This shaft carries both a motor's magnets and a burr, at up to 20,000 rpm. Datum: the spindle's front face, mm positive rearwards.

- Nose: ER11 collet, cone mouth 11 at -19.9, 8 degrees a side; nut M14 x 0.75, its rear end at -13.5. Shanks to 7. The nut is tightened with 18 N m by hand, and the shaft must be held against it.
- Seal collar: 14.5 bore, pressed on at 0 to 2. A V-ring runs behind it to 6.5.
- Lock nut: M15 x 1, 8.5 to 16.5. It clamps two bearings and a spacer, 15 bore, 16.5 to 40.5; their inner rings are 20.6 outside.
- Magnets and balance rings: 12 bore, 43 to 117, bonded on from the rear.
- Rear bearing: 7 bore, 120 to 125.

The burr takes 40 N sideways at -52. Run-out at the cone must stay within 0.005. Quantity: 2,000 a year.

Run-out and wear at the cone settle the material: 42CrMo4, turned, milled, hardened to 50 HRC and ground. The diameters step down from the bearing shoulder towards both ends, so every part slides on from its own side. The lock nut has the least room: its M15 x 1 thread is only 13.92 inside. A seat for a 14.5 collar, at 14.52, would be 0.6 too big for it, and a full 14 nose would stop it too. So the collar seat is 13.90, and the plain nose and the crests of the M14 thread are 13.85, still within 6g. The collar's designer is asked to bring its bore down from 14.5 to 13.88, which passes the nose and keeps a press of 0.02. The front cover's designer is asked to bring the bore round the seat down from 15.1 to 14.5, which keeps a gap of 0.3. The V-ring suits shafts of 13.5 to 15.5 and can stay.

An 18 mm shoulder at 40.5 takes the clamped inner rings. The magnet seat is 11.96, which leaves 0.04 for adhesive; the rear journal is 7.005, a light press. Grooves 0.3 deep let the wheel run out at the ground shoulders.

With the front bearings as pivot, the burr's 40 N puts 34 N on the rear one. At the 11.36 groove ahead of the magnets that gives 34 x 79.5 / 144 = 19 MPa, which is low.

Behind the cone a 7.5 bore clears a 7 mm shank to 24 mm from the mouth. Two flats, 12 across and 7 wide, take the holding spanner 5.5 mm behind the nut. Taken as a 12 mm tube, the shaft there sees about 63 MPa in shear from 18 N m.

The model, in CadQuery:

```python
"""Shaft."""

from math import radians, tan
import cadquery as cq

BODY_D = 40
NOSE_L = 27
EDGE = 0.3  # broken edge
LEAD_IN = 0.6  # chamfer at the start of a fine thread
BOND = 0.04  # play for adhesive
PRESS = 0.005  # k5 under the rear bearing
UNDERCUT = 0.3  # depth of the wheel's run-out at a ground shoulder
ER_D = 11
ER_TAPER = 8
ER_THREAD = 14
NOSE_D = ER_THREAD - 0.15  # plain nose and thread crests, within 6g: lock nut and collar pass over them
COLLET_GAUGE = 6.3
COLLET_SUNK = 0.8  # leaves the nut's front ring thick enough for 18 N m
V_RING_W = 4.5
COLLAR_BORE = 13.88  # its seat passes through the lock nut's thread, 13.92 inside
COLLAR_WEB = 2
COLLAR_SEAT_D = COLLAR_BORE + 0.02
SEAL_FACE_AT, SEAL_WALL = COLLAR_WEB + V_RING_W, 1.5
FRONT_BORE = 15
FRONT_W = 9
REAR_BORE = 7
REAR_W = 5
LOCK_W = 8
SPACER_W = 6
LOCK_AT = SEAL_FACE_AT + SEAL_WALL + 0.5
FRONT_AT = LOCK_AT + LOCK_W
SPACER_AT = FRONT_AT + FRONT_W
SHOULDER_AT = SPACER_AT + SPACER_W + FRONT_W
REAR_AT = 120
CORE_AT = 50
CORE_L = 60
ROTOR_BORE = 12
RING_W = 7  # 5 stay bare for the balancing drill
COLLET_AT = COLLET_SUNK - NOSE_L
MOUTH_AT = COLLET_AT + COLLET_GAUGE
SHAFT_END_AT = REAR_AT + REAR_W
FLATS, FLATS_AT, FLATS_W = 12, -8, 7
SHANK_BORE, SHANK_DEPTH, DRILL_POINT = 7.5, 24, 140  # clears a 7 mm shank
SHOULDER_D, REAR_SHOULDER_D, LOCK_RELIEF_D, CENTRE_D = 18, 10, 13.6, 2.5
RELIEF_W, GROOVE_W = 2, 1.1
ROTOR_SEAT_D, REAR_JOURNAL_D = ROTOR_BORE - BOND, REAR_BORE + PRESS
RINGS_AT, RINGS_END_AT = CORE_AT - RING_W, CORE_AT + CORE_L + RING_W
LOCK_THREAD_AT = (LOCK_AT - EDGE, FRONT_AT - 1.5)
CONE_L = (ER_D - SHANK_BORE) / 2 / tan(radians(ER_TAPER))


def section(*corners):
    """Half the section of a round piece, from its (diameter, z) corners."""
    return cq.Workplane("XZ").polyline([(d / 2, z) for d, z in corners]).close()


def ring(bore, outside, width, z=0):
    return cq.Workplane("XY", origin=(0, 0, z)).circle(outside / 2).circle(bore / 2).extrude(width)


def flats(across, z, width):
    """What two spanner flats take off a round piece."""
    return (
        cq.Workplane("XY", origin=(0, 0, z))
        .pushPoints([(-across, 0), (across, 0)])
        .rect(across, 2 * across)
        .extrude(width)
    )


floor, end = MOUTH_AT + SHANK_DEPTH, SHAFT_END_AT
shaft = section(
    (0, floor + SHANK_BORE / 2 / tan(radians(DRILL_POINT / 2))), (SHANK_BORE, floor),
    (SHANK_BORE, MOUTH_AT + CONE_L), (ER_D, MOUTH_AT),  # ER11 cone
    (NOSE_D - 2 * LEAD_IN, MOUTH_AT), (NOSE_D, MOUTH_AT + LEAD_IN), (NOSE_D, -LEAD_IN), (COLLAR_SEAT_D, 0),
    (COLLAR_SEAT_D, LOCK_THREAD_AT[0]), (FRONT_BORE, LOCK_AT), (FRONT_BORE, SHOULDER_AT),
    (SHOULDER_D, SHOULDER_AT), (SHOULDER_D, RINGS_AT), (ROTOR_SEAT_D, RINGS_AT), (ROTOR_SEAT_D, RINGS_END_AT),
    (REAR_SHOULDER_D, REAR_AT), (REAR_JOURNAL_D, REAR_AT), (REAR_JOURNAL_D, end - EDGE),
    (REAR_JOURNAL_D - 2 * EDGE, end), (CENTRE_D, end), (0, end - CENTRE_D / 2 / tan(radians(30))),
).revolve(360, (0, 0, 0), (0, 1, 0))
shaft = shaft.cut(ring(LOCK_RELIEF_D, SHOULDER_D, RELIEF_W, z=LOCK_THREAD_AT[1]))
for d, z in ((FRONT_BORE, SHOULDER_AT - GROOVE_W), (ROTOR_SEAT_D, RINGS_AT), (REAR_JOURNAL_D, REAR_AT)):
    shaft = shaft.cut(ring(d - 2 * UNDERCUT, BODY_D, GROOVE_W, z=z))
shaft = shaft.cut(flats(FLATS, FLATS_AT, FLATS_W))

result = shaft
```
